- Carries the video antenna between the two walls of a drone's pod.
- Datum: centre of the plate; z along the antenna, x down the plate, y across.
- Walls: inner faces at y = ±15, 2 mm thick. Each has a slot for a tab 7 mm wide, with a gap of 2.2 mm.
- Antenna jack: 6.35 mm thread along z, clamped by a nut 8 mm across flats and a 10 mm washer.
- A 1.3 mm receiver aerial passes through at y = 10.5.
- A 5 mm cross bar runs along y at x = -7.85, z = 2.8.
- Load: an antenna of about 10 g that reaches 95 mm out, and knocks on its end. It must not rock.
- Smallest cutter: 1 mm. 2,000 a year, outdoors.

A 2.2 mm slot suits 2 mm sheet, so I rout the plate from 2 mm phenolic laminate, which does not short the jack to its surroundings.

The strip is 11 mm high. A 6.5 mm jack hole would leave only 4.5 mm of it. The cross bar blocks any growth upward, passing the top edge by about 0.5 mm, so the plate swells downward into a lobe of 7 mm radius. That leaves 7.6 mm beside the hole.

Tabs 7 mm wide reach through both walls, with chamfered corners to find their slots. Play of 0.2 mm over a 7 mm tab would let the antenna's end move 2.7 mm, so one tab is bonded with epoxy that fills the slot.

A 2 mm hole on each side of the jack passes an aerial, which lets the plate go in either way across. Round reliefs at the tab roots clear the cutter.

The model, in FreeCAD:

```python
"""Antenna plate."""

import math

import FreeCAD as App
import Part
from FreeCAD import Vector

POD_T, POD_INSIDE = 2, 30
TAB_LEAD_IN = 0.5
RELIEF_R = 0.55  # lets a 1 mm cutter clear an inside corner
MAST_PLATE_H, MAST_TAB_W, SMA_HOLE = 11, 7, 6.5
MAST_LOBE_R, MAST_LOBE_AT, MAST_LOBE_BLEND = 7, 1.6, 4  # the plate swells below the jack
AERIAL_Y, AERIAL_HOLE = 10.5, 2

Z0 = -POD_T / 2


def tabs(width):
    """A pair of tabs that reach through both side plates, with a lead-in at each corner."""
    x, y, c = width / 2, POD_INSIDE / 2 + POD_T, TAB_LEAD_IN
    points = [
        (-x + c, -y), (x - c, -y), (x, -y + c), (x, y - c),
        (x - c, y), (-x + c, y), (-x, y - c), (-x, -y + c),
    ]
    points = [Vector(px, py, Z0) for px, py in points]
    return Part.Face(Part.makePolygon(points + points[:1]))


def outline():
    """The plate with its lobe, blended into the straight edge on both sides."""
    x, y = MAST_PLATE_H / 2, POD_INSIDE / 2
    # centre of the upper blend, and its direction from the centre of the lobe
    blend_x = x + MAST_LOBE_BLEND
    reach = MAST_LOBE_R + MAST_LOBE_BLEND
    angle = math.acos((blend_x - MAST_LOBE_AT) / reach)
    blend_y = reach * math.sin(angle)

    lobe_x = MAST_LOBE_AT + MAST_LOBE_R * math.cos(angle)
    lobe_y = MAST_LOBE_R * math.sin(angle)
    mid_x = blend_x - MAST_LOBE_BLEND * math.cos(angle / 2)
    mid_y = blend_y - MAST_LOBE_BLEND * math.sin(angle / 2)

    low_line, high_line = Vector(x, -blend_y, Z0), Vector(x, blend_y, Z0)
    low_lobe, high_lobe = Vector(lobe_x, -lobe_y, Z0), Vector(lobe_x, lobe_y, Z0)
    corners = [Vector(x, y, Z0), Vector(-x, y, Z0), Vector(-x, -y, Z0), Vector(x, -y, Z0)]

    edges = [
        Part.Arc(low_line, Vector(mid_x, -mid_y, Z0), low_lobe).toShape(),
        Part.Arc(low_lobe, Vector(MAST_LOBE_AT + MAST_LOBE_R, 0, Z0), high_lobe).toShape(),
        Part.Arc(high_lobe, Vector(mid_x, mid_y, Z0), high_line).toShape(),
    ]
    straight = [high_line] + corners + [low_line]
    edges += [Part.LineSegment(a, b).toShape() for a, b in zip(straight, straight[1:])]
    return Part.Face(Part.Wire(edges))


up = Vector(0, 0, POD_T)
tab = tabs(MAST_TAB_W).extrude(up)
plate = outline().extrude(up).fuse(tab).removeSplitter()

relief_x = (MAST_TAB_W + 1.4 * RELIEF_R) / 2
relief_y = (POD_INSIDE + 1.4 * RELIEF_R) / 2
holes = [
    Part.makeCylinder(RELIEF_R, POD_T + 2, Vector(sx * relief_x, sy * relief_y, Z0 - 1))
    for sx in (-1, 1)
    for sy in (-1, 1)
]
holes.append(Part.makeCylinder(SMA_HOLE / 2, POD_T + 2, Vector(0, 0, Z0 - 1)))
for y in (-AERIAL_Y, AERIAL_Y):
    holes.append(Part.makeCylinder(AERIAL_HOLE / 2, POD_T + 2, Vector(0, y, Z0 - 1)))

result = plate.cut(holes).removeSplitter()
Part.show(result)
```
